When a pipette's button is pressed, the thumb must feel one stop after dispensing, then a second after clearing the last drop. This part forms both. Heights are from a fixed ledge in the handle, in mm.

- Ledge: flat, with an 8 mm hole. The bore above it is 14.8 mm, widening to 15 at 10.
- Calibration nut: its flat foot, 10.2 mm inside, lies at 11.5 and limits upward travel.
- Button stem: 10 mm, with a 7 mm foot that passes through the ledge. Its shoulder, 9.5 mm outside, comes down from 11.2. It must meet the first stop at 3.2 and the second at 1.2.
- A spring, 12.3 mm inside and 14.3 outside, stands on the ledge. Held at 10 high, it pushes up with 14.2 N.
- The button may be pushed with 35 N at the bottom.
- No oil; 15 to 40 °C.
- 50,000 are needed a year.

The thumb's two stops come from one cup that a preloaded spring holds up. The stem lands on its floor and feels 14.2 N at once; pushed harder, the cup goes down 2 mm and lands on the ledge. It slides at every press without oil, so it is moulded in acetal.

- **Height:** 9.5 mm, which leaves 11.5 − 9.5 = 2 mm to the ledge.
- **Floor:** 1.2 mm thick, so the stem stops at 3.2 and 1.2 mm. Its 8 mm hole passes the stem's foot. The shoulder bears between 8 and 9.5 mm in diameter: 35 N / 20.6 mm² = 1.7 MPa. At the bottom the ledge backs the floor, so it does not bend.
- **Flange:** 14.6 mm across and 1.5 mm thick. The spring pushes under it, and its top meets the calibration nut.
- **Body:** 12.1 mm at most, inside the spring, with a bore that leaves the stem at least 0.1 mm a side.
- **Flat:** on the flange, so that the gate's stub cannot rub in the handle's bore.

The model, in CadQuery:

```python
"""Stop sleeve. Z = 0 is its underside, which at rest is 2 mm above the ledge.

LEDGE (the ledge's underside) and CAL (the calibration nut's foot) are heights above the handle's lower end.
"""

import cadquery as cq

BLOW_OUT = 2
LEDGE, LEDGE_T, LEDGE_HOLE = 89, 2, 8
CAL = 102.5
SLEEVE_FLOOR = 1.2
SLEEVE_FLANGE = 1.5
SLEEVE_FLAT = 7
SLEEVE = LEDGE + LEDGE_T + BLOW_OUT

h = CAL - SLEEVE
sleeve = (
    cq.Workplane("XZ")
    .polyline([
        (LEDGE_HOLE / 2, 0),
        (5.95, 0),
        (6.04, h - SLEEVE_FLANGE),
        (7.32, h - SLEEVE_FLANGE),
        (7.32, h),
        (5.6, h),
        (5.19, h - 0.7),
        (5.1, SLEEVE_FLOOR),
        (LEDGE_HOLE / 2, SLEEVE_FLOOR),
    ])
    .close()
    .revolve(360, (0, 0, 0), (0, 1, 0))
)
flat = cq.Workplane("YZ").workplane(offset=SLEEVE_FLAT).rect(4 * h, 4 * h).extrude(h)

result = sleeve.cut(flat)
```
